Two bolts in a padlock must move in opposite directions, and the key drives only one. Design the piece that moves the other. Origin is the body's centre, x right, y up.

A 2.5 mm pin at (1.25, 5.1) is there to turn on. The driven bolt carries a round steel head, 2.8 mm across, that moves along y = 0.5 from x = −0.5 to 3.0. The other bolt must move the opposite way, 3.0 mm with every part centred, to draw its nose clear of the shackle's leg, where it stands 1.8 mm deep; it has a jaw 2.7 mm wide, open downward from y = 8.4, with its roof at 10.3 and its middle at x = 2.75 when locked. Beside the jaw that bolt's underside is at y = 8.4.

All this happens in a layer 1.55 mm high. The normal force is 10 N, but a forced key can put 44 N on the round head. Lightly greased, sometimes damp. Quantity: 300,000 a year.

A two-armed lever on the pin reverses the motion, and its arms set the ratio. The round head passes 4.6 mm below the pivot with 1.75 mm of travel to each side, so that arm is √(4.6² + 1.75²) = 4.92 mm. The other is 4.92 × 3.0 / 3.5 = 4.22 mm. The link turns 42° in all. At each reversal the 0.1 mm of play in fork, pin hole and jaw costs the other bolt 0.1 × (3.0 + 6.5 + 3.5) / 3.5 = 0.37 mm; the 2.6 mm left still draws its nose clear of the shackle.

The lower arm is an open fork with a 2.9 mm slot, because the head moves in a straight line and has to slide along it. Each prong is 1.55 mm wide. The upper arm ends in a 2.6 mm round knob for the jaw. A full circle would reach y = 10.62 when upright and strike the roof at 10.3, so its top is cut flat 0.7 mm above its centre.

The hub has a 3 mm radius and passes 0.3 mm under the bolt. I blank the link from 1.5 mm 16MnCr5 and case-harden it, since fork and knob rub at every turn. Zinc protects it.

CAD program (CadQuery, mm):

```python
"""Link. Reverses the throw: the round head of the stump, a pin on the driven bolt, runs in its fork, and its knob in the second bolt's jaw.
Drawn upright, as at mid-throw, with the origin on the pivot's axis at the link's back."""

from math import hypot
import cadquery as cq

BOLT_T = 1.5
PIN_D = 2.5
PIN_PLAY = 0.15
THROW, HEEL_THROW, STUMP_X, STUMP_Y = 3.5, 3, -0.5, 0.5  # the bolts' travel with every part centred, and where the stump stands locked
STUMP_MID = (STUMP_X + THROW / 2, STUMP_Y)
LINK_PIN = (STUMP_MID[0], 5.1)
STUMP_HEAD_D = 2.8
LINK_HUB_R, PRONG_L, NECK_FILLET, KNOB_D, KNOB_TOP, LINK_PLAY = 3, 1.2, 0.6, 2.6, 0.7, 0.1
LINK_RISE = LINK_PIN[1] - STUMP_Y
LINK_ARM = hypot(THROW / 2, LINK_RISE)
KNOB_ARM = LINK_ARM * HEEL_THROW / THROW

knob = cq.Workplane("XY").center(0, KNOB_ARM).circle(KNOB_D / 2).extrude(BOLT_T)
knob_flat = (
    cq.Workplane("XY")
    .center(0, KNOB_ARM + KNOB_TOP + KNOB_D / 2)
    .rect(KNOB_D, KNOB_D)
    .extrude(BOLT_T)
)
fork = (
    cq.Workplane("XY")
    .center(0, PIN_PLAY - LINK_RISE - LINK_ARM / 2)
    .slot2D(LINK_ARM + STUMP_HEAD_D + LINK_PLAY, STUMP_HEAD_D + LINK_PLAY, 90)
    .extrude(BOLT_T)
)

link = (
    cq.Workplane("XY")
    .moveTo(-LINK_HUB_R, 0)
    .threePointArc((0, LINK_HUB_R), (LINK_HUB_R, 0))
    .lineTo(LINK_HUB_R, -LINK_ARM - PRONG_L)
    .lineTo(-LINK_HUB_R, -LINK_ARM - PRONG_L)
    .close()
    .extrude(BOLT_T)
    .union(knob)
)
link = (
    link.edges("|Z")
    .edges(cq.selectors.BoxSelector((-1, LINK_HUB_R - 0.5, 0), (1, LINK_HUB_R + 0.5, BOLT_T)))
    .fillet(NECK_FILLET)
    .cut(knob_flat)
    .cut(fork)
)
link = link.edges("|Z").edges("<Y").fillet(0.5)
link = link.cut(cq.Workplane("XY").circle((PIN_D + LINK_PLAY) / 2).extrude(BOLT_T))

result = link
```
